- Closes the end of a drone's landing skid and is what touches the ground.
- Skid: carbon tube, 22 outside and 20 inside, cut square, lying level with its axis 13.5 above the ground.
- A fitting at the middle of the skid hangs 13.3 below the axis and should be spared the first contact.
- Worst landing: 265 N on one skid. Everyday use: sliding on asphalt, grit, rain, sun and frost.
- It must stay on in flight and be replaceable by hand.
- 12,000 a year.

Ground contact, grip and weather call for rubber, and EPDM stands sun and frost. It is pressed in a mould, as a simple cup.

The cup holds by its own stretch. Its bore is 21 at the bottom and 21.4 near the mouth, on a 22 mm tube, so the rubber is stretched 3 to 5% and needs neither glue nor clip. The last millimetre widens to 22.2 to start it on the tube. It reaches 19 mm along the skid, with a 3 mm end wall over the sharp carbon edge.

The wall is about 2.3 mm thick. At the mouth a bead, not quite 3 mm wide, stands out to a radius of 13.5. On the tube the stretch carries it out to about 13.7, so it reaches the ground about 0.4 mm before the middle fitting does, and a worn bead costs only a new cap. A hard landing squeezes the rubber by more than that, and the fitting then touches too. The outer end is rounded by 2.5 mm so that it slides over grit instead of catching.

The part in CadQuery (millimetres):

```python
"""Skid cap, drawn upright: its axis is Z, the tube's end lies at z = 0 and the mouth points down."""

import cadquery as cq

SKID_Z = 13.5
SKID_D = 22

cap = (
    cq.Workplane("XZ")
    .polyline([
        (0, 3),
        (SKID_Z - 0.8, 3),
        (SKID_Z - 0.55, -15.5),
        (SKID_Z - 0.05, -16.3),
        (SKID_Z, -19),
        (SKID_D / 2 + 0.1, -19),
        (SKID_D / 2 - 0.3, -18),
        (SKID_D / 2 - 0.5, 0),
        (0, 0),
    ])
    .close()
    .revolve(360, (0, 0, 0), (0, 1, 0))
    .faces(">Z")
    .edges()
    .fillet(2.5)
)

result = cap
```
